- Foot of a 3 kg bench microscope; it houses the mains parts. Datum: optical axis x = y = 0, bench z = 0, user at +x.
- Column: 40 mm wide, x -111 to -60, on a level seat at z 59.5. Four M4 screws from below at x -103 and -83, y ±11.
- A focus slide stops on that seat near x -64 with up to 180 N.
- Bottom tray meets the rim at z 20.5. M3 foot screws at x -105 and 45, y ±50.5.
- Lamp housing, 38 mm bore, stands on the seat level round the axis; one radial M2 screw at 72°, z 61.6. Lamp board, 34 mm, at z 63.5 with M3 screws at y ±12; its five wires come up from the base at x -11, y -5.6 to 5.7.
- Two side pads, screwed from inside at x -88 and 20, y ±41.
- Rear wall: snap-in C14 inlet for a 3 mm panel, and a 19.2 x 13 switch. +y wall: M7 dimmer.
- M3 earth terminal.
- 20,000 a year.

The base must be stiff, must conduct to earth and has many bosses, so it is die cast in aluminium A380 and painted white. Walls are 3 mm, which also suits the snap-in inlet, and the sides have 2° of draft.

A raised band 50 mm wide runs along the middle. Its flat top is the seat for column and lamp. The slide's 180 N on its 41 mm inner span, taken over 40 mm of length, gives about 30 MPa, which the casting bears.

A collar on the optical axis is machined to 37.8 mm, so the lamp housing drops over it with 0.1 mm a side. The lamp board screws to its top.

Bosses for feet, pads and earth stand inside and taper toward the open underside, so one core forms the whole room. The pads' screws enter from within and leave no heads outside. The earth boss is masked from the paint.

The part in CadQuery (millimetres):

```python
"""Base."""

from math import cos, radians, sin, tan
import cadquery as cq

PITCH = {2: 0.4, 2.5: 0.45, 3: 0.5, 4: 0.7, 5: 0.8}
UP = (0, 0, 1)
DOWN = (0, 0, -1)
BASE_BACK, BASE_FRONT, BASE_HALF, BASE_CORNER, BASE_WALL, BASE_DRAFT = -118.5, 57.5, 62, 8, 3, 2
SEAM = 20.5
DECK = 44
KNEE = -68
DECK_SLOPE = 5.5
PAD_HIGH = 11
BAND_HALF, BAND_FRONT, PLINTH, PLINTH_BACK, PLINTH_FRONT, PLINTH_FOOT = 25, 60.5, 59.5, -114, 23.5, 35
FEET = [(x, y) for x in (-105, 45) for y in (-50.5, 50.5)]
PAD_SCREWS, PAD_SCREW_Y = (-88, 20), 41
ARM_SCREWS = [(x, y) for x in (-103, -83) for y in (-11, 11)]
COLLAR_D = 38
COLLAR_HIGH = 4
BOARD_SCREW_Y = 12
BOARD_PINS_X = -11
COLLAR_FIT = COLLAR_D - 0.2
LAMP_SCREW_AT = 72
LAMP_SCREW_Z = 2.1
INLET_Z, SWITCH_Y, SWITCH_Z, DIMMER_X, DIMMER_Z, EARTH = 36.5, -33.5, 31, -62, 31, (-85, 29, 35)


def slope(angle):
    return tan(radians(angle))


def polar(r, angle, z=0):
    return r * cos(radians(angle)), r * sin(radians(angle)), z


def spot(place, x=0, y=0, z=0):
    return (place * cq.Location((x, y, z))).toTuple()[0]


def way(place, x=0, y=0, z=1):
    return tuple(a - b for a, b in zip(spot(place, x, y, z), spot(place)))


def outline(points):
    """A polygon; a third number rounds that corner."""
    corners = [p[:2] for p in points]
    sketch = cq.Sketch().polygon(corners + corners[:1])
    for u, v, r in (p for p in points if len(p) == 3):
        sketch = sketch.vertices(cq.selectors.NearestToPointSelector((u, v, 0))).fillet(r).reset()
    return sketch


def profile(points, half):
    """An outline in XZ, extruded by half to either side."""
    return cq.Workplane("XZ", origin=(0, half, 0)).placeSketch(outline(points)).extrude(2 * half)


def slab(x0, x1, y0, y1, z0, z1, lean=0, r=0):
    """A block that narrows from z0 toward z1."""
    plan = cq.Sketch().rect(x1 - x0, y1 - y0)
    if r:
        plan = plan.vertices().fillet(r).reset()
    middle = ((x0 + x1) / 2, (y0 + y1) / 2, z0)
    return cq.Workplane("XY", origin=middle).placeSketch(plan).extrude(z1 - z0, taper=lean)


def peg(d, z0, z1, lean, at=(0, 0)):
    """A round boss or core pin that narrows from z0 toward z1."""
    d1 = d - 2 * (z1 - z0) * slope(lean)
    return cq.Workplane(obj=cq.Solid.makeCone(d / 2, d1 / 2, z1 - z0, cq.Vector(at[0], at[1], z0), cq.Vector(0, 0, 1)))


def bore(at, along, *lengths):
    """What drills and taps take out: (diameter, depth) steps and the drill's point."""
    points, z = [(0, -0.5)], -0.5
    for d, depth in lengths:
        points += [(d / 2, z), (d / 2, depth)]
        z = depth
    tip = depth + 0.3 * d
    points += [(0.005, tip), (0, tip)]
    tool = cq.Workplane("XZ").polyline(points).close().revolve(360, (0, 0, 0), (0, 1, 0))
    return tool.val().moved(cq.Plane(origin=at, normal=along).location)


def hole(at, along, d, depth):
    return bore(at, along, (d, depth))


def tapped(at, along, size, depth):
    pitch = PITCH[size]
    return bore(at, along, (size, depth), (size - pitch, depth + 3 * pitch))


def deck_z(x):
    return DECK - max(x - KNEE, 0) * slope(DECK_SLOPE)


def under_deck(rise):
    """All that lies under the sloping deck, lifted by rise."""
    return profile([(-150, 0), (90, 0), (90, deck_z(90) + rise), (KNEE, DECK + rise, 200 + rise), (-150, DECK + rise)], 90)


def base_plan(inset, z0=SEAM, z1=PLINTH + 1, lean=BASE_DRAFT):
    return slab(BASE_BACK + inset, BASE_FRONT - inset, inset - BASE_HALF, BASE_HALF - inset, z0, z1, lean, BASE_CORNER - inset)


def band_plan(inset, z0=SEAM, z1=PLINTH + 1, lean=BASE_DRAFT):
    return slab(BASE_BACK + inset, BAND_FRONT - inset, inset - BAND_HALF, BAND_HALF - inset, z0, z1, lean)


def on_rim(edge):
    """The edges round the sloping top, without those across it at the knee."""
    c = edge.Center()
    across = abs(c.y) < 1 and abs(c.x - KNEE) < 15
    return edge.BoundingBox().zmin > SEAM + 1 and not across


def base_form(inset):
    """The outside of the base, or with inset the room within it."""
    top, back = PLINTH - inset, DECK + PAD_HIGH - inset
    side = [(-130, 0), (70, 0), (70, deck_z(70) + PAD_HIGH - inset), (PLINTH_FOOT - inset / 2, deck_z(PLINTH_FOOT) + PAD_HIGH - inset, 2),
            (PLINTH_FRONT - inset / 2, top, 1.5), (PLINTH_BACK + inset, top, 1), (PLINTH_BACK + inset - 0.3, back), (-130, back)]
    band = band_plan(inset).intersect(profile(side, 40))
    band = band.faces(">X").edges("not <Z").fillet(1.5)
    form = base_plan(inset).intersect(under_deck(-inset))
    if inset:
        form = form.edges().filter(on_rim).fillet(1.5)
    return form.union(band)


BACK_WALL = cq.Location((BASE_BACK, 0, SEAM), (0, 1, 0), BASE_DRAFT - 90)
INLET = BACK_WALL * cq.Location((INLET_Z - SEAM, 0, 0))
SWITCH = BACK_WALL * cq.Location((SWITCH_Z - SEAM, SWITCH_Y, -1), (0, 0, 1), 90)
DIMMER = cq.Location((DIMMER_X, BASE_HALF, SEAM), (1, 0, 0), BASE_DRAFT - 90) * cq.Location((0, SEAM - DIMMER_Z, -BASE_WALL), (0, 0, 1), 90)
PAD_SEATS = [(x, side * PAD_SCREW_Y, round(deck_z(x)) - 4.5) for side in (-1, 1) for x in PAD_SCREWS]
BASE_HOLES = [
    *[tapped((x, y, SEAM), UP, 3, 7) for x, y in FEET],
    *[hole((x, y, PLINTH), DOWN, 4.5, 5) for x, y in ARM_SCREWS],
    *[hole(seat, UP, 3.4, 6) for seat in PAD_SEATS],
    *[tapped((0, side * BOARD_SCREW_Y, PLINTH + COLLAR_HIGH), DOWN, 3, 8) for side in (-1, 1)],
    tapped(EARTH, UP, 3, 6),  # its boss is masked from the paint
    tapped(polar(COLLAR_FIT / 2, LAMP_SCREW_AT, PLINTH + LAMP_SCREW_Z), polar(-1, LAMP_SCREW_AT), 2, 3.5),
    hole(spot(DIMMER, z=BASE_WALL), way(DIMMER, z=-1), 7.3, 4), hole(spot(DIMMER, 7.8, 0, BASE_WALL), way(DIMMER, z=-1), 3, 4)]


def base_room():
    room = base_form(BASE_WALL).union(peg(COLLAR_D - 6, PLINTH - 4, PLINTH + 1, 4))
    bosses = [(polar(BOARD_SCREW_Y + 0.5, -90), 3), (polar(BOARD_SCREW_Y + 0.5, 90), 3), (polar(16, LAMP_SCREW_AT), 1)]
    for at, drop in bosses:
        room = room.cut(peg(7, PLINTH - drop, PLINTH + 2, -4, at))
    room = room.union(slab(BOARD_PINS_X - 3, BOARD_PINS_X + 3, -7.5, 7.5, PLINTH - 4, PLINTH + COLLAR_HIGH + 1, 4, 2.5))  # wires
    for at in FEET:
        room = room.cut(peg(7, SEAM, DECK, -2, at))
    for x, y, z in [*PAD_SEATS, EARTH]:
        room = room.cut(peg(7.5, z, DECK, -4, (x, y)))
    return room


def base_ports():
    """Cut-outs for the mains inlet and the switch."""
    return [slab(-14.05, 14.05, -16.3, 16.3, 0.5, -4, 5).val().moved(INLET),
            slab(-11.2, 11.2, -8.2, 8.2, 1.5, 0, 5).union(slab(-9.9, 9.9, -6.7, 6.7, 0, -3, 5)).val().moved(SWITCH)]


def base_casting():
    base = base_form(0).union(peg(COLLAR_D + 1, PLINTH, PLINTH + COLLAR_HIGH, 3)).cut(base_room())
    for port in base_ports():
        base = base.cut(port)
    return base


base = base_casting().cut(
    cq.Workplane("XY", origin=(0, 0, PLINTH)).circle((COLLAR_D + 4) / 2).circle(COLLAR_FIT / 2).extrude(6)
)
for tool in BASE_HOLES:
    base = base.cut(tool)

result = base
```
